An operator changes small vacuum nozzles by hand, and this piece is what the fingers pull on. It sits permanently round the front of a steel nozzle body.

Measure from the body's front shoulder, which is Ø10. Ahead of it stands a spigot, Ø7 and 6 mm long, with a groove Ø6 and 1.5 mm wide at mid-length. The spigot's front face carries a spring of Ø4 and must stay bare. Behind the shoulder there are 4.8 mm of Ø10 body for the fingertips, and then a holder of about Ø12.

The straight pull can reach 30 N, mostly from two opposite sides. The nozzle turns at up to 800 rpm, so keep the piece light and within Ø20. Annual quantity is 5,000.

Thirty newtons by hand is a small load, so plastic will do. PA6 moulded straight onto the steel needs no glue or fitting work. It fills the spigot's groove, and the ring of plastic in there carries the pull over π/4 × (7² - 6²) = 10 mm², about 3 MPa.

The rim is Ø16 and 1.6 mm thick. It stands 3 mm proud of the Ø10 body, enough for fingertips behind it. With 15 N on one edge, 3 mm out from the hub's flat, the root sees 6 × 45 / (12.5 × 1.6²) = 8 MPa.

Ahead of the rim a hub of Ø11.5, with two flats 10 mm apart, covers the rest of the spigot. It leaves about 1.4 mm of plastic round the steel at the flats, and 0.9 mm at the front face. It has 1° draft and a 1.3 mm rounded front edge, and it ends level with the spigot, so the spring stands on steel.

The model, in build123d:

```python
"""Nozzle flange."""

from build123d import *

SPIGOT_D, SPIGOT_L, SPIGOT_GROOVE_D, SPIGOT_GROOVE_W = 7, 6, 6, 1.5
FLANGE_D, FLANGE_T = 16, 1.6
HUB_D, HUB_FLATS, HUB_R, HUB_DRAFT = 11.5, 10, 1.3, 1
BASE = (Align.CENTER, Align.CENTER, Align.MIN)


def half_section(*corners):
    """The section of a round piece through corners (diameter, z)."""
    with BuildSketch(Plane.XZ) as section:
        with BuildLine():
            Polyline([(d / 2, z) for d, z in corners], close=True)
        make_face()
    return section.sketch


def spigot_corners():
    """Corners (diameter, z) of the grooved spigot under the flange, from its root."""
    a, b = (SPIGOT_L - SPIGOT_GROOVE_W) / 2, (SPIGOT_L + SPIGOT_GROOVE_W) / 2
    return [(SPIGOT_D, 0), (SPIGOT_D, a), (SPIGOT_GROOVE_D, a), (SPIGOT_GROOVE_D, b), (SPIGOT_D, b), (SPIGOT_D, SPIGOT_L)]


with BuildPart() as flange:
    with BuildSketch(Plane.XY.offset(FLANGE_T)):
        Circle(HUB_D / 2)
    extrude(amount=SPIGOT_L - FLANGE_T, taper=HUB_DRAFT)
    fillet(flange.edges().group_by(Axis.Z)[-1], HUB_R)
    with BuildSketch(Plane.XY.offset(FLANGE_T)):
        Rectangle(FLANGE_D, HUB_FLATS)
    extrude(amount=SPIGOT_L, taper=HUB_DRAFT, mode=Mode.INTERSECT)
    Cylinder(FLANGE_D / 2, FLANGE_T, align=BASE)
    revolve(half_section((0, 0), *spigot_corners(), (0, SPIGOT_L)), Axis.Z, mode=Mode.SUBTRACT)

result = flange.part
```
